Each stator tooth of a 200 V servo motor carries one coil. This part holds the coil's wire and insulates it from the iron.

- Tooth: 14 mm wide, 95 mm long, free between flat shoulders 50.2 and 70.5 mm from the motor axis. The part slides on from the outer end, already wound.
- Coil: 27 turns of wire, 1.76 mm over its enamel, in three layers at 1.82 mm pitch, ten places in the first layer.
- Teeth stand 30° apart. Neighbouring coils share a slot, in every second one with a 0.25 mm film between them.
- A circuit board rests on the part's rear end, 14.5 mm behind the iron. In front there is 19.5 mm of room.
- Up to 283 V to the iron, with at least 4 mm along any surface; 130 °C.
- The whole is later cast in resin.
- 144,000 a year.

The wire needs a closed, stiff spool, thin enough to leave the slot to copper. Glass-filled, flame-retardant PBT is moulded with the tool opening along the tooth and slides forming the winding channel.

Height is 20.2 mm, 0.05 mm clear at each shoulder. Two 1 mm cheeks leave 18.2 mm, exactly ten wires at 1.82 mm. The cheeks are 26.2 mm wide at the narrow inner end and 34 mm at the outer, so the path over their edges to the iron keeps its 4 mm. They are 124 mm long and so reach the board.

The window is 14.1 mm wide with a 1 mm wall. Its half-round ends let the wire turn on about 8 mm radius, while a small bar at each end locates the flat end of the tooth. The barrel meets the cheeks in R0.5 and the window's mouths are rounded R1.5, so the wall runs round the corner without a notch.

CAD program (build123d, mm):

```python
"""Coil former. A closed spool that parts the wire from tooth, shoe and yoke; Z runs outward along the tooth from the part's inner end, which lies 50.25 mm from the motor axis; Y runs along the motor."""

import math
from build123d import *

SHEET_T = 0.5
SHEETS = 190
STACK = SHEET_T * SHEETS
TOOTH_W = 14
TOOTH_FOOT = 50.2
TOOTH_ROOT = 70.5
FORMER_PLAY, FORMER_WALL, FORMER_DRAFT, CHEEK_T, CHEEK_WIDTHS, CHEEK_H, CHEEK_R = 0.05, 1, 0.5, 1, (26.2, 34), 14.5, 5
FORMER_R = FORMER_WALL / 2  # where the barrel meets the cheeks; the wire's own radius clears it


def slope(length, angle):
    return length * math.tan(math.radians(angle))


def facing_front(depth=0):
    return Plane((0, 0, depth), x_dir=(1, 0, 0), z_dir=(0, 0, -1))


def level_face(part, z):
    return next(face for face in part.faces().filter_by(Plane.XY) if abs(face.center().Z - z) < 0.01)


FORMER_H = TOOTH_ROOT - TOOTH_FOOT - 2 * FORMER_PLAY
WINDOW_W = TOOTH_W + 2 * FORMER_PLAY
FORMER_W = WINDOW_W + 2 * (slope(FORMER_H / 2, FORMER_DRAFT) + FORMER_WALL)


def oblong(width, z):
    """Lies round a tooth, with half-round ends."""
    with BuildSketch(Plane.XY.offset(z)) as outline:
        SlotCenterToCenter(STACK + 2 * FORMER_PLAY, width, rotation=90)
    return outline.sketch


def former_window():
    with BuildPart() as window:
        for way in (1, -1):
            extrude(oblong(WINDOW_W, FORMER_H / 2), amount=way * FORMER_H / 2, taper=-FORMER_DRAFT)
    return window.part


def cheek(width):
    with BuildPart() as plate:
        with BuildSketch():
            RectangleRounded(width, STACK + 2 * CHEEK_H, CHEEK_R)
        extrude(amount=CHEEK_T)
        with BuildSketch(Plane.XZ):
            Polygon((-width, 0), (width, 0), (width, CHEEK_T - slope(width, FORMER_DRAFT)), (0, CHEEK_T), (-width, CHEEK_T - slope(width, FORMER_DRAFT)), align=None)
        extrude(amount=STACK, both=True, mode=Mode.INTERSECT)
    return plate.part


def former_spool():
    with BuildPart() as spool:
        extrude(oblong(FORMER_W, 0), amount=FORMER_H)
        add(cheek(CHEEK_WIDTHS[0]))
        with Locations(facing_front(FORMER_H)):
            add(cheek(CHEEK_WIDTHS[1]))
        barrel = [face for face in spool.faces() if face.bounding_box().size.Z > FORMER_H / 2]
        fillet([e for face in barrel for e in face.edges() if e.bounding_box().size.Z < CHEEK_T], FORMER_R)
    return spool.part


with BuildPart() as former:
    add(former_spool())
    add(former_window(), mode=Mode.SUBTRACT)
    # the window's mouths are rounded by one wall more, and lead the tooth in
    fillet([e for z in (0, FORMER_H) for e in level_face(former, z).inner_wires()[0].edges()], FORMER_R + FORMER_WALL)
    with Locations((0, 0, FORMER_H / 2)), GridLocations(0, STACK + 2 * FORMER_PLAY + FORMER_WALL, 1, 2):  # bars that lie against the ends of the tooth
        Box(WINDOW_W + FORMER_WALL, FORMER_WALL, 3)

result = former.part
```
